On a piston rod, this greased cam turns 5 mm of lift into 4.2 mm at each of three jaws 120° apart, pushing with 480 N and pulling with 435 N; 1,500 are needed a year. From the floor on which its head rests, z = 0, each jaw has a shoulder 40° from the axis, through radius 10 at z 5, and 2.66 mm behind it hooks 8 wide and 2.3 thick on a 4 mm web, while M2 screws at radius 10.5 between the jaws reach down to z 6 and a cover lies at 10.5. Below, the rod runs in a 9.975 mm guide down to z -4.3 and a 10 mm seal, and meets the piston at -15.3, where an M5 bolt with a free waist enters 11 mm, threaded over the last 6, and is tightened to 3 N m while only the cam's top can be held.

A round head reaching the jaws would strike the cover screws as it rises, so the head has three arms, 12 mm wide and 13 long. At 5 mm thick it stops 0.5 mm short of the cover.

Each arm has a 40° ramp with a T-slot. The lips are 2.6 mm thick with a 4.3 mm gap, and the space behind is 8.5 × 2.6, enough for the hooks and a grinding wheel. The pull on one jaw is 145/sin 40° = 226 N. Half on each lip, 1.2 mm from its root over 4 mm of length, gives about 30 MPa. The side walls that carry the lips are weaker: 1.75 mm thick at most, and thinner towards the arm's round end. With the jaws open they average 1.23 mm over the 4.8 mm that the hooks cover, so 113 N at 1.8 mm from their middle gives about 170 MPa of bending and 19 of tension, some 60% of the yield of C45 even unhardened, 305 MPa in bar over 16 mm. The lips flare at their lower ends to take in the jaw's web.

C45 is turned and milled, hardened at the head, and ground on the lips and on the rod. The rod is 9.96 mm, for 0.015 of play in the guide. A counterbore 5.5 mm across and 5 deep leaves the bolt's waist free. A hexagon socket in the top takes a 4 mm key against the tightening torque.

CAD program (build123d, mm):

```python
"""Cam."""

import math
from build123d import *

M5 = (5, 0.8, 4.2)
DRILL_POINT = 140
BREAK, MOUTH = 0.3, 0.2  # broken edges; countersink at a thread's mouth
LEAD_W, LEAD_H = 0.4, 0.8  # lead-in on the rod's end, which is narrower there than the seal's lips
ANODISE_UM = 25  # on the aluminium guide in which the rod runs; half of it grows outward
COAT = ANODISE_UM / 1000  # what the coat takes from the guide's bore
ROD_PLAY = 0.015
JAW_COUNT = 3
JAW_PITCH = 360 / JAW_COUNT
ROD_D = 10
STROKE = 5
BOSS_Z = 21
FLOOR_Z = 29
HOLLOW_Z = 8
ROD_SEAT_Z = 5.7
SHANK_HOLE_D = 5.5
PISTON_Z = BOSS_Z - STROKE - HOLLOW_Z
SOCKET_AF = 4
SOCKET_DEPTH = 2.5
CAM_H, ARM_W, ARM_R, ARM_ROOT = 5, 12, 13, 3.5
ROD_L = FLOOR_Z - PISTON_Z - ROD_SEAT_Z
GROUND_ROD_D = ROD_D - COAT - ROD_PLAY
ROD_RELIEF_D, ROD_RELIEF_W = 9.4, 0.9
ROD_COUNTERBORE, ROD_THREAD, ROD_DRILL = 5, 12.5, 14.2  # the bolt's waist lies free in the counterbore
RAMP_ANGLE, RAMP_R = 40, 10  # from the axis; radius at the top of the head
LIP_T, LIP_GAP, TEE_W, TEE_H = 2.6, 4.3, 8.5, 2.6  # T-slot under each ramp, with room for the wheel that grinds its lips
FLARE_X, FLARE_ANGLE = 3.5, 20  # from this far down the ramp the lips part, to take in a jaw's web
HOLD_AF, HOLD_CORNER_D, HOLD_CORNER_R = SOCKET_AF + 0.05, 1.5, 1.6  # milled socket for a second key, its corners relieved
UPWARD = (Align.CENTER, Align.CENTER, Align.MIN)
DOWNWARD = (Align.CENTER, Align.CENTER, Align.MAX)


def polar(radius, angle, z=None):
    x, y = radius * math.cos(math.radians(angle)), radius * math.sin(math.radians(angle))
    return (x, y) if z is None else (x, y, z)


def point_length(d):
    """Length of a drill's point."""
    return d / 2 / math.tan(math.radians(DRILL_POINT / 2))


def half_section(*points):
    """A section to revolve about z, from (radius, z) corners."""
    with BuildSketch(Plane.XZ) as section:
        with BuildLine():
            Polyline(*points, close=True)
        make_face()
    return section.sketch


def tapped_hole(thread, thread_depth, drill_depth):
    """The room of a blind, countersunk, tapped hole that goes down from z = 0."""
    major, core = thread[0] / 2, thread[2] / 2
    with BuildPart() as hole:
        revolve(half_section((0, 0), (major + MOUTH, 0), (major, -MOUTH), (major, -thread_depth), (core, -thread_depth),
                             (core, -drill_depth), (0, -drill_depth - point_length(2 * core))), Axis.Z)
    return hole.part


def three_arms(first_angle=0, grown=0):
    """The cam's outline, or that of its pocket if grown."""
    with BuildSketch() as outline:
        with PolarLocations((ARM_R - ARM_W / 2) / 2, JAW_COUNT, first_angle):
            SlotCenterToCenter(ARM_R - ARM_W / 2, ARM_W + 2 * grown)
        corners = outline.vertices().sort_by_distance((0, 0, 0))[:JAW_COUNT]
        fillet(corners, ARM_ROOT - grown)
    return outline.sketch


def flare(width, angle):
    """The lead-in of a slot along x: from x = 0 on, each flank turns outward by angle."""
    spread = width / 2 + width * math.tan(math.radians(angle))
    with BuildSketch() as mouth:
        Polygon((0, width / 2), (0, -width / 2), (width, -spread), (width, spread), align=None)
    return mouth.sketch


def ramp_plane(radius, z, angle=0):
    """The plane of a ramp through (radius, z); its normal points outward and up, its x down the slope."""
    slope = math.radians(RAMP_ANGLE)
    return Plane(polar(radius, angle, z), x_dir=polar(math.sin(slope), angle, -math.cos(slope)), z_dir=polar(math.cos(slope), angle, math.sin(slope)))


rod, counterbore, span = GROUND_ROD_D / 2, SHANK_HOLE_D / 2, 2 * ARM_R
ramps = [ramp_plane(RAMP_R, CAM_H, k * JAW_PITCH) for k in range(JAW_COUNT)]
with BuildPart() as cam:
    extrude(three_arms(), CAM_H)
    # A ramp on each arm, with its T-slot
    with Locations(*ramps):
        Box(span, span, ARM_R, align=UPWARD, mode=Mode.SUBTRACT)
        Box(span, LIP_GAP, LIP_T, align=DOWNWARD, mode=Mode.SUBTRACT)
        with Locations((0, 0, -LIP_T)):
            Box(span, TEE_W, TEE_H, align=DOWNWARD, mode=Mode.SUBTRACT)
    # Lead-in between the lips
    with BuildSketch(*ramps):
        with Locations((FLARE_X, 0)):
            add(flare(LIP_GAP, FLARE_ANGLE))
    extrude(amount=-LIP_T, mode=Mode.SUBTRACT)
    # Socket for the key that holds the cam while the piston bolt is tightened
    with BuildSketch(Plane.XY.offset(CAM_H)):
        RegularPolygon(HOLD_AF / 2, 6, major_radius=False)
        fillet(vertices(), HOLD_CORNER_D / 2)
        with PolarLocations(HOLD_CORNER_R, 6):
            Circle(HOLD_CORNER_D / 2)
    extrude(amount=-SOCKET_DEPTH, mode=Mode.SUBTRACT)
    with Locations((0, 0, CAM_H)):
        Cone(0, HOLD_AF / 2 + BREAK, HOLD_AF / 2 + BREAK, align=DOWNWARD, mode=Mode.SUBTRACT)
    # Rod, with a grinding relief, and the counterbore and thread for the piston bolt
    revolve(half_section((0, 0), (ROD_RELIEF_D / 2, 0), (ROD_RELIEF_D / 2, -ROD_RELIEF_W), (rod, -ROD_RELIEF_W), (rod, LEAD_H - ROD_L),
                         (rod - LEAD_W, -ROD_L), (0, -ROD_L)), Axis.Z)
    with Locations(Location((0, 0, -ROD_L), (180, 0, 0))):
        add(tapped_hole(M5, ROD_THREAD, ROD_DRILL), mode=Mode.SUBTRACT)
    revolve(half_section((0, -ROD_L), (counterbore + MOUTH, -ROD_L), (counterbore, MOUTH - ROD_L), (counterbore, ROD_COUNTERBORE - ROD_L),
                         (0, ROD_COUNTERBORE + point_length(SHANK_HOLE_D) - ROD_L)), Axis.Z, mode=Mode.SUBTRACT)

result = cam.part
```
